- Outer sheet of one of two rear doors on a drinks kiosk. x runs from the kiosk's middle, z from the floor.
- Space: from x 0, where the other door begins, to the hinge pins at x 690; z 110 to 2,110.
- Behind it lies its frame of 20 mm square steel tube: stiles along both upright edges, rails centred at z 134, 1,016 and 2,090.
- Three cam locks at x 60, z 211, 990 and 2,020; bodies 19 mm round with flats 16 mm apart, which must not turn.
- A pressed-in M4 earth stud at x 640, z 930, on the inner face, in a patch that is bare of paint.
- Air must enter low down and behind the machines, and leave just under the deck at z 1,058: at least 250 cm² open at each place, no gap over 12 mm.
- Indoors, wiped now and then.
- 150 a year.

The tube frame gives the stiffness, so the skin is a flat laser-cut sheet of 1.5 mm DC01, powder-coated after welding. The earth stud's thread and a patch 12 mm round at its foot are masked, so that the earth terminal meets bare steel. It measures 687 × 1,976 mm. Its edges stop 1.5 mm short of the middle plane and of the hinge line, which leaves 3 mm between the two doors.

Air passes through three fields of slots centred at z 330, 850 and 1,250. Each has 30 slots of 120 × 8 mm with round ends, about 284 cm² open. The 8 mm width stops all but a fingertip. Bars 12 mm high and 30 mm webs between the columns keep the sheet firm. The fields span x 135 to 555, clear of stiles and rails.

The lock holes are double-D, 19.3 mm round and 16.3 mm across flats, so the flats stop the bodies turning. The middle one clears its rail by 6 mm. Corners have a 3 mm radius, and cut edges are broken by 0.3 mm for the coating.

The model, in CadQuery:

```python
"""Right rear door."""

import cadquery as cq

EDGE = 0.3

BACK_Y = 1345
SKIN = 1.5
SQUARE = 40
SLIM = 20
DEEP = 60
PLATE_T = 8
CASTER_H = 110
BASE_Z = CASTER_H + PLATE_T
FLOOR_Z, DECK_Z, DECK_T = BASE_Z + SQUARE, 1058, 2
DECK_RAIL_Z = DECK_Z - DECK_T - SQUARE
TOP_RAIL_Z = 2046
ROOF_Z = TOP_RAIL_Z + DEEP
HINGE_X = 690
DOOR_GAP = 3
REAR_DOOR_Y = BACK_Y + SLIM  # the sheet of a rear door lies on a frame of square tube
PAN_Z = FLOOR_Z + DECK_T
KERB_H = 25
STUD_D = 4
EARTH_STUD = (640, 930)

LOCK_D = 19
LOCK_FLATS = 16
LOCK_PLAY = 0.3
REAR_LOCK_X, LOCK_REACH = 60, 26
REAR_DOOR_X, REAR_DOOR_Z = (DOOR_GAP / 2, HINGE_X - DOOR_GAP / 2), (BASE_Z + 6, ROOF_Z - 6)
REAR_LOCKS = (TOP_RAIL_Z - LOCK_REACH, DECK_RAIL_Z - LOCK_REACH, PAN_Z + KERB_H + LOCK_REACH)  # at its top, middle and foot


def across_y(y, x=0, z=0):
    """A workplane with x and z as its axes."""
    return cq.Workplane("XZ", origin=(x, y, z))


def double_d(points, y, play=0):
    """Lock holes through the sheet, with their flats upright."""
    rounds = across_y(y).pushPoints(points).circle((LOCK_D + play) / 2).extrude(SKIN)
    flats = across_y(y).pushPoints(points).rect(LOCK_FLATS + play, 2 * LOCK_D).extrude(SKIN)
    return rounds.intersect(flats)


y = REAR_DOOR_Y + SKIN
door = (
    cq.Workplane("XY")
    .box(REAR_DOOR_X[1] - REAR_DOOR_X[0], SKIN, REAR_DOOR_Z[1] - REAR_DOOR_Z[0], centered=False)
    .translate((REAR_DOOR_X[0], REAR_DOOR_Y, REAR_DOOR_Z[0]))
    .edges("|Y")
    .fillet(3)
)
door = door.cut(double_d([(REAR_LOCK_X, z) for z in REAR_LOCKS], y, LOCK_PLAY))

for z in (330, 850, 1250):  # in low, out under the deck, and in behind the machines
    door = door.cut(across_y(y, HINGE_X / 2, z).rarray(150, 20, 3, 10).slot2D(120, 8).extrude(SKIN))

# A panel's cut edges are broken on both faces before it is coated. Screw holes lie under heads, and stay as cut.
door = door.faces("|Y").edges().chamfer(EDGE)
door = door.cut(across_y(y).pushPoints([EARTH_STUD]).circle(STUD_D / 2).extrude(SKIN))

result = door
```
